A toy car's axle hangs below its fibreboard deck. This piece joins the two and holds both plain bearings in line. At two per car, 400 are made a year.

Measured from the middle of the face that meets the deck:

- The deck offers a closed pocket 128.2 x 14.2 mm, 0.5 mm deep, with 2.5 mm corners.
- The axle, 3 mm across, runs lengthwise 5.5 mm below that face and must turn freely.
- A bearing tube, 5.1 mm outside and 8 mm long, is pressed in from each end. Its 8 mm flange seats on the end face; the two seats are 128 mm apart.
- Each bearing brings up to 20 N upward when a hand leans on the car.
- Nothing may reach more than 15 mm below that face.
- Indoor storage with changing humidity; keep it light.

I choose MDF because it takes the same wood glue as the deck and moves with it as humidity changes. The outline, 128 x 14 mm, fills the pocket with 0.2 mm of play.

A 12 mm board leaves 4 mm of material below each 5 mm eye, 3 mm above it and 4.5 mm at each side. The eyes are closed, so the axle cannot drop out. They are 12 mm long, deeper than the tubes, and 0.1 mm tighter, with a small countersink to start the press.

Between the eyes nothing has to touch the axle. Routing that length down to a 2.5 mm web leaves 1.5 mm of air beside the shaft and removes about 10 g. The web stays glued to the deck along its whole length and stiffens it.

After routing, the eyes are drilled and reamed from the ends in a jig, which keeps them on one line.

The model, in OpenSCAD:

```openscad
// Bearer. Glued into its housing under the deck; its two closed eyes carry the guide tubes in line.
//
// Drawn upside down: the face that meets the deck lies on z = 0, and +z points down to the floor.

$fn = 96;
eps = 0.01;

WHEEL_D = 50;
SHOULDER_Y = 68;  // from the car's middle to each of the axle's two shoulders
AXLE_Z = WHEEL_D / 2;
LEAD_IN = 0.3;
END_PLAY = 1;  // left between the axle's shoulders and the two flanges
EYE_D = 5;
EYE_L = 12;
TUBE_FLANGE_T = 3.5;
BEARER_L = 2 * (SHOULDER_Y - TUBE_FLANGE_T) - END_PLAY;
BEARER_W = 14;
BEARER_T = 12;
BEARER_CORNER = 2.5;
BEARER_WEB = 2.5;  // its thickness between the eyes
HOUSING_DEPTH = 0.5;
DECK_Z = 30;  // underside
AXLE_DROP = DECK_Z + HOUSING_DEPTH - AXLE_Z;  // from the bearer's glued face

module rounded_rectangle(l, w, r) {
    offset(r = r)
        square([l - 2 * r, w - 2 * r], center = true);
}

// Bored down from z = 0, with a lead-in at its mouth
module eye_hole() {
    translate([0, 0, -EYE_L - eps])
        cylinder(d = EYE_D, h = EYE_L + 2 * eps);
    translate([0, 0, -LEAD_IN])
        cylinder(r1 = EYE_D / 2, r2 = EYE_D / 2 + LEAD_IN + eps, h = LEAD_IN + eps);
}

module bearer() {
    difference() {
        linear_extrude(BEARER_T)
            rounded_rectangle(BEARER_L, BEARER_W, BEARER_CORNER);
        translate([-BEARER_L / 2 + EYE_L, -BEARER_W / 2 - eps, BEARER_WEB])
            cube([BEARER_L - 2 * EYE_L, BEARER_W + 2 * eps, BEARER_T]);
        for (end = [-1, 1])
            translate([end * BEARER_L / 2, 0, AXLE_DROP])
                rotate([0, end * 90, 0])
                    eye_hole();
    }
}

bearer();
```
